Behind the clear panel next to a simulator ball's door we need a part that backs the panel and ties the door's hinge to the frame. Angles are taken at the ball's centre from the panel's middle. The panel's inside is a sphere of 884 mm radius, with M8 screws at 0, ±12.5 and ±25°. Towards the door a straight rib edge closes the space at 28.8°, and a hinge block underneath has M6 threads at 25.4 and 23.3°, 22 mm either side of the middle line. At the far end two rib edges meet at 120°, 34.0° from the middle, over a gusset with M6 threads at 30.9 and 32.4°. Block and gusset are both cut to a radius of 877.3 mm, on which the part's underside lies. The 19 kg door hangs about half a metre from its hinge, and a drive wheel presses on the panel with up to 3.6 kN. One is needed per machine, 12 a year.

A curved strip does both jobs. I cut it flat by laser from 6 mm 6061, 70 mm wide, and roll it to an outer radius of 883.3 mm. At that radius its two edges touch the 884 mm sphere, so the panel rests on two lines and can't rock.

The far end is cut to a 120° point that fills the space between the two ribs, and the door end is square. Each stops 0.3 mm short of its neighbours, so the strip drops in from outside.

The hinge end needs more than a row of screws, because the door's weight tries to tilt the block. Four countersunk M6 in a pattern of 44 × 32 mm hold it; two on the middle line are enough at the gusset. Five M8 threads take the panel's screws. All frame screws are countersunk, so the panel lies over them.

CAD program (CadQuery, mm):

```python
"""Hinge brace."""

from math import asin, atan, cos, degrees, radians, sin, sqrt, tan
import cadquery as cq

BALL_R = 900
PANEL_T = 16
SHELL_IN = BALL_R - PANEL_T
EDGE_TILT = degrees(atan(2 / (1 + sqrt(5))))  # from a pentagon's middle to the middle of an edge
CORNER_TILT = degrees(atan(tan(radians(EDGE_TILT)) / cos(radians(36))))  # and to a corner
BRACE_SCREW_STEP = 12.5
FRAME_T = 6
RIB_W = 90
BRACE_W = 70
BRACE_R = sqrt(SHELL_IN**2 - (BRACE_W / 2) ** 2)  # a strip's edges touch the panel
BRACE_IN = BRACE_R - FRAME_T
NODE_IN = RIB_W / 2 * tan(radians(30))  # half the distance from the panel's corner to where two rib edges meet
JOINT_GAP = 0.3
BRACE_FOOT = degrees(asin((RIB_W / 2 + JOINT_GAP) / BRACE_IN)) - EDGE_TILT
POINT_TILT = CORNER_TILT - degrees(asin((2 * NODE_IN + JOINT_GAP) / BRACE_IN))
POINT_SCREWS = (5, 6.5)
FRAME_SINK = 13.8
BLOCK_SCREWS = (6.3, 8.4)
BLOCK_ASIDE = 22
CLEAR = {3: 3.4, 4: 4.5, 5: 5.5, 6: 6.6, 8: 9, 10: 11}


def drill(d, depth):
    """The tool for a hole from its place down along that place's z."""
    return cq.Workplane("XY").circle(d / 2).extrude(-depth)


def countersink(d, mouth, depth):
    """As drill, with a 90 degree cone that is so wide at the place; it runs on a little, to clear a curved face."""
    profile = [(0, -depth), (d / 2, -depth), (d / 2, (d - mouth) / 2), (mouth / 2 + 0.5, 0.5), (0, 0.5)]
    return cq.Workplane("XZ").polyline(profile).close().revolve(360, (0, 0), (0, 1))


def rolled_strip(r, width, thick, start, end):
    """A strip rolled about y, from one angle to the other; z is angle 0 and x is ahead."""
    return (
        cq.Workplane("YZ")
        .moveTo(0, r - thick / 2)
        .rect(width, thick)
        .revolve(end - start, (0, 0), (1, 0))
        .rotate((0, 0, 0), (0, 1, 0), start)
    )


def along_strip(angles, aside=0):
    """Holes so many degrees along a strip: on its middle line, or in pairs beside it."""
    return [
        cq.Location((0, 0, 0), (0, 1, 0), angle) * cq.Location((0, y, BRACE_R))
        for angle in angles
        for y in sorted({-aside, aside})
    ]


BRACE_HOLES = along_strip([k * BRACE_SCREW_STEP for k in range(-2, 3)])
POINT_HOLES = along_strip([CORNER_TILT - angle for angle in POINT_SCREWS])
BLOCK_HOLES = along_strip([angle - EDGE_TILT for angle in BLOCK_SCREWS], BLOCK_ASIDE)

# all that lies ahead of the two sides of the pointed end
tilt = radians(POINT_TILT)
point_back = BRACE_W * tan(radians(30))
point_cut = (
    cq.Workplane(cq.Plane(origin=(0, 0, 0), xDir=(cos(tilt), 0, -sin(tilt)), normal=(sin(tilt), 0, cos(tilt))))
    .polyline([(0, 0), (-point_back, -BRACE_W), (BRACE_W, -BRACE_W), (BRACE_W, BRACE_W), (-point_back, BRACE_W)])
    .close()
    .extrude(BALL_R)
)

part = rolled_strip(BRACE_R, BRACE_W, FRAME_T, BRACE_FOOT, CORNER_TILT).cut(point_cut)

screw_hole = drill(8, 2 * FRAME_T).val()
for hole in BRACE_HOLES:
    part = part.cut(cq.Workplane(obj=screw_hole.moved(hole)))

frame_sink = countersink(CLEAR[6], FRAME_SINK, 2 * FRAME_T).val()
for hole in BLOCK_HOLES + POINT_HOLES:
    part = part.cut(cq.Workplane(obj=frame_sink.moved(hole)))

result = part
```
